Gloved hands open and shut this closure on a drone's spray tank many times a day, amid farm chemicals, and it must neither leak in flight nor let a vacuum form. Its datum is the lip of the filler neck, which is 137.6 mm outside and has a right-hand thread 142 mm across with 5 mm pitch, 0.8 mm crests and 30° flanks, making one and a half turns from 16 mm below the lip; a soft ring, 142.2 mm outside and 4 mm thick, has to stay in the closure and be squeezed to 2.8 mm. A push-in breather fits an 8 mm hole in a 3 mm wall, and 400 are needed a year.

Polypropylene stands the chemicals and moulds cheaply. An internal thread would need a core that unscrews, which 400 a year don't repay, so I mould the cap plain inside and turn the thread.

The skirt is 146.6 mm outside and the cap 26 mm high, which covers the neck's whole thread. The cut thread has 0.5 mm of radial play, so that dirt doesn't jam it, and leaves 1.8 mm of wall behind its root. A 2.3 mm chamfer at the rim finds the neck.

The roof is 3 mm thick, as the breather in its middle asks. Just under it I turn a recess of 141.4 mm, which is reached through the thread's 138.6 mm bore. The soft ring is slightly larger than the recess, so it grips there and doesn't drop out when the cap is off.

For gloves, twelve pairs of ribs stand round the skirt under a lip that projects 4.5 mm.

CAD program (build123d, mm):

```python
"""Cap."""

import math
from build123d import *

NECK_D = 137.6
NECK_THREAD_D = 142
NECK_PITCH = 5
NECK_THREAD_Z = -16
THREAD_PLAY, NECK_CREST, CAP_ROOT, FLANK = 0.5, 0.8, 1, 30  # on the radius; widths of crest and root
CAP_D, CAP_H, CAP_T, CAP_LUGS, CAP_SEAL_T, VENT_D = 146.6, 26, 3, 12, 2.8, 8
CAP_LIP = (4.5, 3.5)  # how far it stands out, and its height
Z = Vector(0, 0, 1)


def tan(degrees):
    return math.tan(math.radians(degrees))


def rod(at, along, d, length, d_end=None):
    plane = Plane(at, z_dir=along)
    return Solid.make_cone(d / 2, d_end / 2, length, plane) if d_end else Solid.make_cylinder(d / 2, length, plane)


def spun(profile):
    """The solid that an outline of (radius, z) sweeps about z."""
    return Solid.revolve(Face(Wire.make_polygon([(r, 0, z) for r, z in profile])), 360, Axis.Z)


def band(*circles):
    """The face inside a taut band round circles (x, y, r), given anticlockwise."""
    pairs = list(zip(circles, circles[1:] + circles[:1]))
    leave = [math.atan2(b[1] - a[1], b[0] - a[0]) - math.acos((a[2] - b[2]) / math.dist(a[:2], b[:2])) for a, b in pairs]
    on = lambda c, t: (c[0] + c[2] * math.cos(t), c[1] + c[2] * math.sin(t))
    edges = []
    for k, (a, b) in enumerate(pairs):
        middle = leave[k - 1] + (leave[k] - leave[k - 1]) % math.tau / 2
        edges += [Edge.make_three_point_arc(on(a, leave[k - 1]), on(a, middle), on(a, leave[k])), Edge.make_line(on(a, leave[k]), on(b, leave[k]))]
    return Face(Wire(edges))


def cut(*tools):
    add(tools, mode=Mode.SUBTRACT)


def thread_piece(r, width, depth, z, degrees):
    """A stretch of right-hand thread from the height z up; it is width wide at the radius r, and widens inward over depth."""
    foot = width / 2 + depth * tan(FLANK)
    section = Face(Wire.make_polygon([(r, 0, z - width / 2), (r, 0, z + width / 2), (r - depth, 0, z + foot), (r - depth, 0, z - foot)]))
    return Solid.sweep(section, Edge.make_helix(NECK_PITCH, NECK_PITCH * degrees / 360, r, (0, 0, z)), is_frenet=True)


CAP_ROOF = CAP_SEAL_T + CAP_T
CAP_RIM = CAP_ROOF - CAP_H
CAP_BORE, CAP_THREAD_R, CAP_RELIEF = NECK_D / 2 + THREAD_PLAY, NECK_THREAD_D / 2 + THREAD_PLAY, (-7, -2)
CAP_SEAL_ROOM, CAP_SEAL_EDGE = 141.4, CAP_SEAL_T - 0.6  # an undercut that grips the seal
CAP_CHAMFER = 2.3  # at both ends of the thread, past its root
CAP_INSIDE = [(CAP_BORE, CAP_SEAL_T), (CAP_BORE + 0.1, CAP_RIM + CAP_CHAMFER), (CAP_BORE + 0.1 + CAP_CHAMFER, CAP_RIM)]
CAP_THREAD_Z = NECK_THREAD_Z + (CAP_ROOT - NECK_CREST) / 2 + THREAD_PLAY * tan(FLANK) - 0.03  # its flank bears under the neck's


def cap_body(inside):
    r, (lip, high) = CAP_D / 2, CAP_LIP
    under = CAP_ROOF - high
    with BuildPart() as cap:
        add(spun([(VENT_D / 2, CAP_SEAL_T), *inside, (r, CAP_RIM), (r + 0.3, under), (r + lip, under), (r + lip - 0.1, CAP_ROOF - 1), (r + lip - 1.1, CAP_ROOF), (VENT_D / 2, CAP_ROOF)]))
        lug = Solid.make_loft([(Pos(0, 0, z) * band((r - 0.7, 0, 1.8 - lean), (r + 2.4 - 4 * lean, 0, 1.6 - lean))).outer_wire() for z, lean in ((CAP_RIM, 0.4), (under + 0.5, 0))], ruled=True)
        add([Rot(0, 0, 360 / CAP_LUGS * k + turn) * lug for k in range(CAP_LUGS) for turn in (-5, 5)])
    return cap.part


(low, high), r = CAP_RELIEF, CAP_THREAD_R + 0.1
turn = thread_piece(CAP_THREAD_R, CAP_ROOT, 2.6, CAP_THREAD_Z, 360)
with BuildPart() as cap:
    add(cap_body(CAP_INSIDE))
    cut(spun([(0, low - CAP_CHAMFER), (r - CAP_CHAMFER, low - CAP_CHAMFER), (r, low), (r, high), (0, high)]), rod((0, 0, high), Z, CAP_SEAL_ROOM, CAP_SEAL_EDGE - high))
    for k in range(4):
        cut(Pos(0, 0, (k - 2 + 1 / 6) * NECK_PITCH) * Rot(0, 0, 65) * turn)

result = cap.part
```
